The wearer of a prosthetic knee locks it by hand with this knob, half a turn between two stops, and must feel which way it points. Datum is the outer end of the lock shaft, on its axis. The shaft ends in a flat tongue, 5 mm wide and 2.2 mm high, with an M3 thread in its middle. A fixed 2 mm pin stands beside it at 6.3 mm radius, its end level with the datum; it is to end the turn both ways, 180° apart. At both ends of the turn the tongue, 8 mm long, stands upright, and the pin lies straight behind the axis. The pointer is to stand up when the knee is free and down when it is locked. The fork's face lies 2.5 mm inward; a thin lid on it, whose outer face is 1.8 mm inward, has a 16 mm hole round the shaft. The knee's cover lies about 5.5 mm outward and has a 16.1 mm hole. Nothing may stand more than 12 mm outward. Fingers are the only load; rain and sweat reach it. Make 3,000 a year.

A shape with a dial, a driving slot and a stop track in one piece suits moulding, and PC-ABS is tough enough for finger loads. The neck is 15 mm across and passes the cover's hole with about 0.6 mm to spare all round. Outside the cover it widens to a 21 mm dial, 3.5 mm thick, whose outer face is 10 mm from the shaft's end. Seven notches round the dial give grip, and the broad part left between them is the pointer. A 5.3 mm slot in the inner end, closed on the pointer's side, fits the shaft's tongue, so the tongue carries the torque and an M3 screw only holds the knob on. Half of the neck's rim is cut back to 5 mm radius, which clears the pin by 0.3 mm. The two ends of that cut meet the pin 180° apart. Neck and dial each taper by 1° from the parting line under the dial.

With a slot open at both ends, the knob also goes onto the tongue the wrong way round, for tongue and slot are then the same after half a turn. The pin still allows it half a turn, but the pointer then shows locked while the knee is free, and the wearer can fall. So the slot is closed 3.3 mm from the axis on the pointer's side. The shaft's designer is asked to cut back the tongue's end that stands up when the knee is free, from 4 to 3 mm from the axis and over its full 2.2 mm of height; without that cut the knob doesn't go home either way round. The wrong way round, the tongue's long end then holds the knob 0.7 mm off the axis, and the screw, with 0.2 mm of play in its hole, doesn't go in. The knob can also stand centred on that long end, 2 mm too far out, where a screw 8 mm long would still catch and could draw the tongue into the plastic. So the screw is 5 mm long: through the 3 mm floor under its head it goes 2 mm into the thread with the knob home, and doesn't reach it with the knob standing off. Whoever fits the knob must then turn the pointer down and try to bend the knee, which must stay locked.

The part in CadQuery (millimetres):

```python
"""Lock knob, set to free. The origin is on the shaft's axis, 28.5 mm inward of the shaft's outer end; z points inward, y up, x to the back."""

import math
import cadquery as cq

BOLT_X = (-28.5, -1)
DIAL_D = 21
DIAL_X = -35
DIAL_T = 3.5
DIAL_NECK = 15
DOG_W = 5
DOG_H = 2.2
DOG_END = 3.3  # from the axis to the slot's closed end
STOP_PIN_D = 2
STOP_PIN_R = 6.3
BOSS_FLOOR = 3


def tapered(at, way, d, length, draft=1.5):
    """A boss or a core pin that widens along way."""
    return cq.Solid.makeCone(d / 2, d / 2 + length * math.tan(math.radians(draft)), length, at, way)


def screw_seats(screws):
    return [pin for at, way in screws for pin in (tapered(at, way, 3.4, BOSS_FLOOR), tapered(at + way * BOSS_FLOOR, way, 6.4, 16))]


def dial_outline(inset):
    return (
        cq.Sketch()
        .circle(DIAL_D / 2 - inset)
        .parray(DIAL_D / 2 + 1.5, 130, 320 * 6 / 7, 7)  # finger notches, which leave a broad pointer
        .circle(2.8 + inset, mode="s")
        .reset()
    )


neck = (
    cq.Workplane("XY", origin=(0, 0, DIAL_X))
    .circle(DIAL_NECK / 2)
    .extrude(BOLT_X[0] + DOG_H - 0.2 - DIAL_X, taper=1)
)
dial = (
    cq.Workplane("XY", origin=(0, 0, DIAL_X))
    .placeSketch(
        dial_outline(0),
        dial_outline(DIAL_T * math.tan(math.radians(1))).moved(cq.Location(cq.Vector(0, 0, -DIAL_T))),
    )
    .loft()
)

# closed on the pointer's side, so that the knob fits one way round only
slot = (
    cq.Workplane("XY", origin=(0, DOG_END - DIAL_D / 2, BOLT_X[0]))
    .rect(DOG_W + 0.3, DIAL_D)
    .extrude(DOG_H)
)

# the stop pin's way
pin_plane = cq.Workplane("XY", origin=(0, 0, BOLT_X[0] - 0.4))
pin_way = (
    pin_plane.center(0, STOP_PIN_D / 2 - DIAL_D / 2)
    .rect(DIAL_D, DIAL_D)
    .extrude(DOG_H + 0.4)
    .cut(
        cq.Workplane("XY", origin=(0, 0, BOLT_X[0] - 0.4))
        .circle(STOP_PIN_R - STOP_PIN_D / 2 - 0.3)
        .extrude(DOG_H + 0.4)
    )
)

result = neck.union(dial).cut(slot).cut(pin_way)
for pin in screw_seats([(cq.Vector(0, 0, BOLT_X[0]), cq.Vector(0, 0, -1))]):  # for an M3 screw 5 mm long, no longer
    result = result.cut(pin)
```
